- Guides water from a dirt pump's impeller to its hose outlet.
- Datum: the impeller's axis, on the underside of the flat metal plate that closes this part from above; z down.
- Impeller: 66 mm across, from z = 1 to 25, at 3,500 rpm, anticlockwise seen from above.
- Outlet: a 46 mm hole in the plate at (-119, 34).
- Inlet from below: a 67.8 mm spigot with an O-ring, from z = 41 up to 26. Its body, 80 mm along x and 120 along y, lies against this part's underside and is held by two M5 screws at (0, ±52.5), which reach up to z = 31.
- The plate can be tapped wherever this part needs screws.
- Flow 3.9 litres a second at about 0.5 bar, with debris up to 5 mm.
- Room: x from -195 to 60, y within ±130. A junction box fills x from -180 to -65 below y = -25.
- 12 a year, in demineralised water.

A closed spiral with a flat lid can be milled from solid, which suits twelve a year. Acetal sheet of 45 mm gives the 41 mm height. It doesn't corrode and weighs little in water.

The passage is 26 mm deep, so the vanes run 1 mm above its floor. The spiral starts 7 mm from the impeller at the cutwater, which lets 5 mm debris past. It widens to 16 mm after half a turn, then leads through a channel to a round end of 23 mm radius under the outlet.

An O-ring groove, 3.3 x 1.95 mm, follows the passage 4.2 mm outside it. All nine M4 screws lie outside the ring, so none of them can leak. The 15 mm floor has a 68 mm bore for the spigot, with a 1 mm lead-in. The M5 holes are blind and stop 2.5 mm below the passage.

The model, in OpenSCAD:

```openscad
// Pump casing. Its O-ring runs inside all its M4 screws.
// Here z = 0 is the underside and z points up, so the plate lies on z = 41; x and y are the brief's.

$fn = 180;
eps = 0.01;

PUMP_X = 133;
HOSE_X = 14;
HOSE_Y = 34;
GROOVE_W = 3.3;
GROOVE_DEPTH = 1.95;
CASING_H = 41;
CASING_FLOOR = 15;
CASING_CORNER = 14;
CASING_SHAPE = [[58, -39], [58, 44], [23, 75], [-146, 75], [-159, 56], [-159, 12], [-146, -7], [-66, -7], [-52, -35], [0, -77]];
CASING_SCREWS = [[47, -37], [47, 42], [-10, 68], [-80, 68], [-152, 53], [-152, 15], [-80, 5], [-46, -30], [0, -66]];
CUTWATER_GAP = 7;
VOLUTE_SHIFT = 4.5;
CHANNEL_R = 23;
CUTWATER_ANGLE = 145;
CUTWATER_R = 2.5;
CASING_GROOVE_AT = 4.2;
CASING_GROOVE_BEND = 12;
OUTLET = [HOSE_X - PUMP_X, HOSE_Y];
INLET_SPIGOT_D = 68;
INLET_SCREW_Y = 52.5;
INLET_THREAD = 11.2;
INLET_DRILL = 12.5;
INLET_LEAD_IN = 1;
IMPELLER_D = 66;
PITCH = 0.8;  // M5
CLEAR = 4.5;  // M4
SIDES = [-1, 1];

function polar(radius, angle, centre = [0, 0]) = centre + radius * [cos(angle), sin(angle)];

function arc(radius, from, to, centre) =
    let (steps = ceil((to - from) * $fn / 360))
    [for (i = [0 : steps]) polar(radius, from + (to - from) * i / steps, centre)];

// The spiral round the impeller, which widens all the way from the cutwater, and the channel
// from its throat to the outlet; grow offsets it outward.
module volute(grow = 0, tip = CUTWATER_R) {
    least = IMPELLER_D / 2 + CUTWATER_GAP;
    back = OUTLET[1] + CHANNEL_R;
    slope = sin(CUTWATER_ANGLE);
    half_way = least + 2 * VOLUTE_SHIFT;
    wide = (back + half_way * slope) / (1 + slope);
    to_cutwater = polar(least, CUTWATER_ANGLE) - OUTLET;
    turn = 270 + atan2(to_cutwater[1], to_cutwater[0]) + asin(CHANNEL_R / norm(to_cutwater));

    // only the cutwater is an inner corner, so only it is rounded to tip
    offset(r = -tip)
        offset(r = grow + tip)
            polygon(concat(
                arc(least + VOLUTE_SHIFT, CUTWATER_ANGLE, CUTWATER_ANGLE + 180, polar(-VOLUTE_SHIFT, CUTWATER_ANGLE)),
                arc(wide, CUTWATER_ANGLE - 180, 90, polar(wide - half_way, CUTWATER_ANGLE)),
                arc(CHANNEL_R, 90, turn, OUTLET)
            ));
}

// The middle of the O-ring round volute and channel, offset outward.
module casing_seal_line(by = 0) {
    volute(CASING_GROOVE_AT + by, CASING_GROOVE_BEND - by);
}

module plan() {
    // outer corners
    offset(r = CASING_CORNER) offset(delta = -CASING_CORNER)
        // inner corner
        offset(r = -CASING_CORNER) offset(delta = CASING_CORNER)
            polygon(CASING_SHAPE);
}

INLET_SCREWS = [for (side = SIDES) [0, side * INLET_SCREW_Y]];

difference() {
    linear_extrude(CASING_H) plan();

    // volute and channel
    translate([0, 0, CASING_FLOOR])
        linear_extrude(CASING_H - CASING_FLOOR + eps) volute();

    // O-ring groove
    translate([0, 0, CASING_H - GROOVE_DEPTH])
        linear_extrude(GROOVE_DEPTH + eps)
            difference() {
                casing_seal_line(GROOVE_W / 2);
                casing_seal_line(-GROOVE_W / 2);
            }

    // inlet and its lead-in
    translate([0, 0, -eps])
        cylinder(d = INLET_SPIGOT_D, h = CASING_FLOOR + 2 * eps);
    translate([0, 0, -eps])
        cylinder(r1 = INLET_SPIGOT_D / 2 + INLET_LEAD_IN + eps, r2 = INLET_SPIGOT_D / 2, h = INLET_LEAD_IN + eps);

    // casing screws
    for (at = CASING_SCREWS)
        translate([at[0], at[1], -eps])
            cylinder(d = CLEAR, h = CASING_H + 2 * eps);

    // inlet screws, from the underside
    for (at = INLET_SCREWS)
        translate([at[0], at[1], -eps]) {
            cylinder(d = 5, h = INLET_THREAD + eps);
            cylinder(d = 5 - PITCH, h = INLET_DRILL + eps);
        }
}
```
